- Hand-held body of a car charging connector: joins the contact nose to the cable. 30,000 a year.
- Datum: nose axis, at the back of the nose's collar (70 mm across, flat 28 mm above the axis).
- Nose: posts, 9.2 mm thick at the root, at x ±18.5, y ±12.5 end 30 mm back; a 2.9 mm screw stands 13 mm out of each, through a 6 mm O-ring that seals against the handle. A 2.2 mm seal rings its spigot (radius 30.2, flat at 23) for 4.5 mm.
- Cable, 10.5 mm: axis from 59 mm back, 30° downward. Clamp 50 mm along it, screws 15.4 mm apart; boot neck, 16.6 mm, at 126 mm.
- Grip cover, from above: posts with 3.3 mm holes, 17 mm apart, at 33, 68 and 102 mm, ending 3 mm above the cable's axis.
- Soft pad underneath, 18 to 104 mm.
- Loads: 100 N on cable or grip; a car wheel, 5,000 N, on the cover.
- Outdoors, IP54, mains inside.

The nose needs an unbroken sealing band, yet the cable clamp must be reached with a screwdriver. So the head is a closed ring and only the grip's top is open. I mould it in flame-retardant PC-ABS over two cores, one drawn forward, one upward. A 17 mm port in the neck passes the wires.

Walls are about 3 mm. The bore's radius at the seal is 31.9 mm, which leaves 1.7 mm for 2.2 mm of silicone, a squeeze of about a fifth (a tenth at the flat).

Pulling the grip's end down with 100 N acts 138 mm behind the post joint. Each upper screw sees 100 x 138/25/2 = 276 N, or 276/(π x 2.9 x 10) = 3.0 MPa in its thread.

Three bulkheads carry the cover on 6.2 mm bosses. The wheel, evenly shared, gives 5,000/(6 x 21.6 mm²) = 39 MPa, with little margin.

The mouth stops 0.6 mm short of the collar, so the gate's stub can't hold the joint open.

The model, in CadQuery:

```python
"""Handle. z runs forward along the nose's axis and y up; 0 is at the nose's rim, 38 mm ahead of the datum at the back of its collar."""

from math import cos, hypot, radians, sin, tan
import cadquery as cq

CABLE_D = 10.5
PLAY = 0.4
GATE_ROOM = 0.6  # for the stub that a gate leaves
SMALL_PILOT = 2.3
BOSS_D = 6.2
CLAMP_X = 8.5
CLAMP_FOOT = 2
CLAMP_BORE = 9.3
CLAMP_TOOTH = 2.2
WALL = 3
COLLAR_Z = -38
NOSE_SCREWS = [(x, y) for x in (-18.5, 18.5) for y in (-12.5, 12.5)]
POST_Z = -68
POST_D = 9.2
MOUTH_Z = COLLAR_Z - GATE_ROOM  # the handle stops on the nose's posts, clear of the collar
GRIP_Z = -97
GRIP_ANGLE = 30
GRIP_L = 126
GRIP_CLAMP, GRIP_CLAMP_X, BULKHEADS = 50, 7.7, (33, 68, 102)
TAIL_D = 16
TAIL_SLOPE = 0.1
THROAT_Z, PORT_Y, PORT_D = -104, -5.5, 17  # the neck's wall and its hole for the cores
THROAT = ((0, -34.7, 13.8), (40, 25.3, 0), (-40, 25.3, 0))  # the hollow of the neck from the front
TROUGH = ((13.2, -106.5, 3), (13.3, -160, 0), (11, -216, 0))  # the hollow of the grip from above: x, z, radius
HANDLE = [(MOUTH_Z, 0, 0, 35, 35, 28), (-50, 0, 0, 34.6, 34.6, 27.6), (-62, 0, 0, 33.9, 33.9, 27.2),
          (-74, 0, 0, 33, 33, 26.7), (-86, 0, 0, 31.6, 31.6, 26.2), (-93, -0.5, 1, 29, 29, 25.5),
          (-98, -2.5, 8, 22, 24.5, 24), (-107, -6, 18, 18.3, 22.3, 24), (-119, -11.5, 26, 16.8, 21, 26),
          (-133, -18.5, 30, 16.5, 20.7, 30), (-147, -26.5, 30, 16.5, 20.5, 30), (-161, -34.5, 30, 16.3, 20, 30),
          (-174, -42.5, 30, 15.9, 18.8, 30), (-186, -50, 30, 15.3, 17.2, 30), (-197, -57, 30, 14.5, 15.3, 30),
          (GRIP_Z - GRIP_L * cos(radians(GRIP_ANGLE)), -GRIP_L * sin(radians(GRIP_ANGLE)), GRIP_ANGLE, 13.5, 13.5, 30)]
UPPER_PANEL = ((-10, 32, 0), (9, 3, 4), (55, 6.5, 300), (105, 5, 8), (118, 34, 0))
COVER = (*UPPER_PANEL[:3], (100, 5.15, 0), (108, 0, 0), (130, 0, 0), (130, 34, 0))  # lets the core out
LOWER_PANEL = ((12, -36, 0), (25, -3.5, 7), (60, -1, 200), (103, -3, 11), (105, -36, 0))
GRIP_SUNK = 0.5
GRIP = cq.Location((0, 0, GRIP_Z), (1, 0, 0), -GRIP_ANGLE) * cq.Location((0, 0, 0), (0, 1, 0), 180)  # z runs down the grip
GRIP_BED = cq.Location((0, 0, -1), (1, 0, 0), GRIP_ANGLE)  # the cable runs aslant under the grip's clamp
GRIP_SADDLE, *GRIP_FRAMES = [GRIP * cq.Location((0, 0, z), (1, 0, 0), -90 - GRIP_ANGLE) * cq.Location((0, 0, 1))
                             for z in (GRIP_CLAMP, *BULKHEADS)]
GRIP_SIDE = cq.Plane(origin=(0, 0, 0), xDir=(0, 0, 1), normal=(-1, 0, 0))


def peg(d, z0, z1, draft=0.6):
    """A round post or hole, d across at z0, that narrows toward z1."""
    high = abs(z1 - z0)
    return cq.Solid.makeCone(d / 2, d / 2 - high * tan(radians(draft)), high,
                             cq.Vector(0, 0, z0), cq.Vector(0, 0, 1 if z1 > z0 else -1))


def rounded(corners):
    points = [tuple(c[:2]) for c in corners]
    s = cq.Sketch().polygon([*points, points[0]])
    for x, y, r in corners:
        if r:
            s = s.reset().vertices(cq.NearestToPointSelector((x, y, 0))).fillet(r)
    return s.reset()


def saddle(depth, bed, width, x=CLAMP_X, bore=CLAMP_BORE):
    """A web with two screw bosses under the cable, which runs along the y of bed."""
    cable = cq.Solid.makeCylinder(bore / 2, 20, cq.Vector(0, -10, 0), cq.Vector(0, 1, 0))
    web = (
        cq.Workplane("XY", origin=(0, 0, -depth))
        .rect(width, CLAMP_TOOTH)
        .extrude(depth + 1.5 * bed.toTuple()[0][2], taper=0.6)
        .cut(cable.moved(bed))
    )
    for place in (cq.Location((-x, 0, 0)), cq.Location((x, 0, 0))):
        web = web.union(peg(BOSS_D, CLAMP_FOOT, -depth, -0.6).moved(place))
        web = web.cut(peg(SMALL_PILOT, CLAMP_FOOT, -depth).moved(place))
    return web


def handle_form(inset=0):
    """The handle as a solid, inset from its skin."""
    rows = [[u + share * (v - u) for u, v in zip(a, b)] for a, b in zip(HANDLE, HANDLE[1:]) for share in (0.25, 0.75)]
    rows, wires = [HANDLE[0], *rows, HANDLE[-1]], []
    for k, (z, y, tilt, wide, high, flat) in enumerate(rows):
        before, after = rows[max(k - 2, 0)], rows[min(k + 2, len(rows) - 1)]
        less = inset * hypot(1, (before[4] - after[4]) / (before[0] - after[0]))
        points = []
        for t in (radians(a) for a in range(-90, 270, 10)):
            oval = hypot(cos(t) / (wide - less), sin(t) / (high - less))
            r = (oval ** 30 + (max(sin(t) + 0.02 * abs(cos(t)), 0) / (flat - less)) ** 30) ** (-1 / 30)
            points.append(cq.Vector(r * cos(t), r * sin(t), 0))
        edge = cq.Edge.makeSpline(points, periodic=True, parameters=list(range(37)))
        wires.append(cq.Wire.assembleEdges([edge]).moved(cq.Location((0, y, z), (1, 0, 0), -tilt)))
    return cq.Workplane(obj=cq.Solid.makeLoft(wires))


def panel(corners, reach=30):
    """The room of a grip panel, right across the handle; its two ends run on outward by reach."""
    ends = []
    for a, b in (corners[:2], corners[:-3:-1]):
        a, b = cq.Vector(*a[:2], 0), cq.Vector(*b[:2], 0)
        ends.append((a + (a - b).normalized() * reach).toTuple())
    first, last = ends
    room = (
        cq.Workplane(GRIP_SIDE)
        .workplane(offset=-reach)
        .placeSketch(rounded([first, *corners[1:-1], last]))
        .extrude(2 * reach)
    )
    return cq.Workplane(obj=room.val().moved(GRIP))


def trough(draft=0.6):
    """The room from which the core of the grip draws out."""
    outline = rounded([*TROUGH, *[(-x, z, r) for x, z, r in reversed(TROUGH)]])
    return cq.Workplane("XZ", origin=(0, 30, 0)).placeSketch(outline).extrude(110, taper=draft)


def port():
    return peg(PORT_D, GRIP_Z, THROAT_Z - 6).moved(cq.Location((0, PORT_Y, 0)))


def head_room():
    """The room from which the head's core draws forward."""
    return (
        cq.Workplane("XY", origin=(0, 0, GRIP_Z))
        .placeSketch(rounded(THROAT))
        .extrude(THROAT_Z - GRIP_Z, taper=0.6)
        .faces("<Z").edges().fillet(WALL / 2)
        .union(cq.Workplane("XY", origin=(0, 0, GRIP_Z)).box(80, 80, -GRIP_Z, centered=(True, True, False)))
        .union(port())
    )


def tail_end(inset=0, reach=20):
    """All behind the handle's end, which is a flat cone."""
    end = (
        cq.Workplane("XZ")
        .polyline([(0, 0), (reach, -reach * TAIL_SLOPE), (reach, 5), (0, 5)])
        .close()
        .revolve(360, (0, 0, 0), (0, 1, 0))
    )
    return cq.Workplane(obj=end.val().moved(GRIP * cq.Location((0, 0, GRIP_L - inset))))


def tail_hole():
    return cq.Solid.makeCylinder(TAIL_D / 2, 14).moved(GRIP * cq.Location((0, 0, GRIP_L - 12)))


def recessed(corners):
    """The handle as a solid, with the recess for one grip panel."""
    recess = panel(corners).cut(handle_form(GRIP_SUNK))
    return handle_form().cut(tail_end()).cut(recess)


def handle_outside():
    return recessed(LOWER_PANEL).cut(panel(COVER))


def handle_inside():
    """All within the handle's wall, with the hole for the tail boot."""
    return handle_form(WALL).cut(tail_end(WALL)).union(tail_hole()).cut(tail_end())


def handle_hollow(room):
    """The inside of the handle within a core's room, round the screw bosses, the clamp's saddle and the bulkheads."""
    for x, y in NOSE_SCREWS:
        place = cq.Location((x, y, 0))
        room = room.cut(peg(POST_D - PLAY, POST_Z, THROAT_Z - 1, -0.55).moved(place))
        room = room.union(peg(SMALL_PILOT + 0.1, POST_Z, POST_Z - 26, 0.55).moved(place))
    room = room.cut(saddle(25, GRIP_BED, 30, GRIP_CLAMP_X).val().moved(GRIP_SADDLE))
    bulkhead = saddle(25, GRIP_BED, 30, bore=CABLE_D + 0.5).val()
    for frame in GRIP_FRAMES:
        room = room.cut(bulkhead.moved(frame))
    return room.intersect(handle_inside())


result = handle_outside().cut(handle_hollow(head_room().union(trough())))
```
